- The gripping piece of a three-jaw lathe chuck, exchangeable and reversible on its base jaw.
- Datum: the middle of the base jaw's cross slot, on the seat. With the jaws open, it is at 83.5 mm from the chuck's axis. Clamping moves it 8.3 mm inward. The base jaw can also be set 5.5 mm further in, or up to 27.5 mm further out.
- One set must hold outside diameters from 50 to 215 mm.
- The base jaw is 31 mm wide. Its seat runs from 43.5 mm inward of the middle to 42 mm outward.
- The cross slot is 28 mm wide and 8.5 deep, with R3 roots and no chamfer at its mouth. A 12 mm tongue, 3 high, runs lengthwise beyond 32 mm from the middle.
- Two M12 x 30 screws, 50 mm apart; threads are 19 mm deep.
- Each jaw presses with 45 kN, about 25 mm above the seat.
- Room: 70 mm high, 65 mm to either end. Light is better, as it turns at 4,000 rpm.
- 1,500 a year, in coolant and chips.

No single face covers 50 to 215 mm, so the jaw works both ways round. The nose, 48.5 mm from the slot, grips from 43 to 125 mm. Turned round, the steps cut at 95 and 75 mm radius grip from 116 to 239 mm. Those steps are convex, so reversed they touch the work along the middle only. The height falls from 51 mm at the nose to 26 at the far end, which saves mass.

A tenon, 27.96 mm wide and 8 deep, takes the thrust. Its 2.5 mm chamfers clear the slot's roots and leave 5.5 mm of flat: 45,000 / (31 x 5.5) = 264 MPa, fine for a hardened case. Tipping, 45 kN x 28 mm over 67 mm, pulls the inner screw with 19 kN, or 32 on the highest reversed step. With 14 mm under the heads, the screws reach 16 mm into their threads.

It is milled from 16MnCr5, with 1 mm vees in the grips and a relief at the foot of each step for the wheel, then case-hardened and ground. The seat has a groove for the wheel too, 2 mm wide and 0.5 deep, along both sides of the tenon. Without it the wheel would leave a radius at the tenon's foot, and one of 0.4 mm would ride on the slot's sharp mouth and hold the jaw some 0.3 mm off its seat.

The model, in FreeCAD:

```python
"""Top jaw."""

from math import radians, sqrt, tan

import FreeCAD as App
import Part
from FreeCAD import Vector

PLAY = 0.04
JAW_W = 31
JAW_AT = 83.5
TENON_W = 28
TENON_H = 8
TONGUE_W = 12
TONGUE_H = 3
TENON_EDGE = 2.5
GROOVE_W, GROOVE_DEEP = 2, 0.5  # in the seat, for the wheel
SCREW_PITCH = 50
SCREW_HOLE = 13.5
SCREW_SINK = 23.5
SCREW_SEAT = 14
NOSE, NOSE_W, NOSE_ANGLE = -48.5, 9, 30
STEPS = [(129, 26), (95, 38.5), (75, 51)]  # grip radius, tread height
TREAD_RELIEF, TREAD_DROP, JAW_EDGE = 5.5, 0.8, 0.6
VEE, VEE_PITCH, FLUTE_PITCH = 1, 4.6, 4.4
NOSE_VEES = [7.5 + k * VEE_PITCH for k in range(8)]
STEP_VEES = [[foot + 4.3 + k * VEE_PITCH for k in range(n)] for foot, n in ((0, 4), (STEPS[0][1], 2), (STEPS[1][1], 2))]
X, Y, Z = Vector(1, 0, 0), Vector(0, 1, 0), Vector(0, 0, 1)


def jaw_outline(r):
    cheek = NOSE + (JAW_W - NOSE_W) / 2 * tan(radians(NOSE_ANGLE))
    side = sqrt(r**2 - (JAW_W / 2) ** 2) - JAW_AT
    start, end = Vector(side, -JAW_W / 2, 0), Vector(side, JAW_W / 2, 0)
    flanks = Part.makePolygon([end, Vector(cheek, JAW_W / 2, 0), Vector(NOSE, NOSE_W / 2, 0),
                               Vector(NOSE, -NOSE_W / 2, 0), Vector(cheek, -JAW_W / 2, 0), start])
    grip = Part.Arc(start, Vector(r - JAW_AT, 0, 0), end).toShape()
    return Part.Face(Part.Wire(flanks.Edges + [grip]))


def vee(at, across):
    """Square on its corner, in the plane of X and across."""
    corners = [at + X * VEE, at + across * VEE, at - X * VEE, at - across * VEE]
    return Part.Face(Part.makePolygon(corners + corners[:1]))


height = STEPS[-1][1]
jaw = jaw_outline(STEPS[0][0]).extrude(Z * STEPS[0][1])
# steps, each relieved at the foot of its grip
for (_, tread), (r, top) in zip(STEPS, STEPS[1:]):
    relief = Part.makeBox(r + TREAD_RELIEF, JAW_W, height, Vector(-JAW_AT, -JAW_W / 2, tread - TREAD_DROP))
    jaw = jaw.cut(relief).fuse(jaw_outline(r).extrude(Z * top)).removeSplitter()
for _, tread in STEPS:
    rim = [e for e in jaw.Edges if abs(e.CenterOfMass.z - tread) < 0.01]
    if tread != height:
        rim = [e for e in rim if e.BoundBox.XLength > 0.01]
    jaw = jaw.makeChamfer(JAW_EDGE, rim)

# serrations round and along the grips
# the rings start at the far side of the axis, which keeps their seams out of the jaw
rings = [vee(Vector(-JAW_AT - r, 0, z), Z).revolve(Vector(-JAW_AT, 0, 0), Z, 360)
         for (r, _), row in zip(STEPS, STEP_VEES) for z in row]
jaw = jaw.cut(rings)
jaw = jaw.cut([vee(Vector(NOSE, -JAW_W, z), Z).extrude(Y * 2 * JAW_W) for z in NOSE_VEES])
flutes = [vee(Vector(r - JAW_AT, k * FLUTE_PITCH, row[0]), Y).extrude(Z * height)
          for (r, _), row in zip(STEPS, STEP_VEES) for k in (-1.5, -0.5, 0.5, 1.5)]
flutes += [vee(Vector(NOSE, k * FLUTE_PITCH, 0), Y).extrude(Z * height) for k in (-0.5, 0.5)]
jaw = jaw.cut(flutes)

# seat
for x in (-SCREW_PITCH, SCREW_PITCH):
    jaw = jaw.cut(Part.makeBox(SCREW_PITCH, TONGUE_W, TONGUE_H + 0.5, Vector(x - SCREW_PITCH / 2, -TONGUE_W / 2, 0)))
# grooves along both sides of the tenon keep the wheel's radius off the slot's mouth
for x in (-(TENON_W - PLAY) / 2 - GROOVE_W, (TENON_W - PLAY) / 2):
    jaw = jaw.cut(Part.makeBox(GROOVE_W, 2 * JAW_W, GROOVE_DEEP, Vector(x, -JAW_W, 0)))
tenon = Part.makeBox(TENON_W - PLAY, JAW_W, TENON_H, Vector(-(TENON_W - PLAY) / 2, -JAW_W / 2, -TENON_H))
tenon = tenon.makeChamfer(TENON_EDGE, [e for e in tenon.Edges
                                       if abs(e.CenterOfMass.z + TENON_H) < 0.01 and e.BoundBox.XLength < 0.01])
jaw = jaw.fuse(tenon).removeSplitter()
for x in (-SCREW_PITCH / 2, SCREW_PITCH / 2):
    jaw = jaw.cut(Part.makeCylinder(SCREW_HOLE / 2, height + TENON_H, Vector(x, 0, -TENON_H)))
    jaw = jaw.cut(Part.makeCylinder(SCREW_SINK / 2, height - SCREW_SEAT, Vector(x, 0, SCREW_SEAT)))

result = jaw
Part.show(result)
```
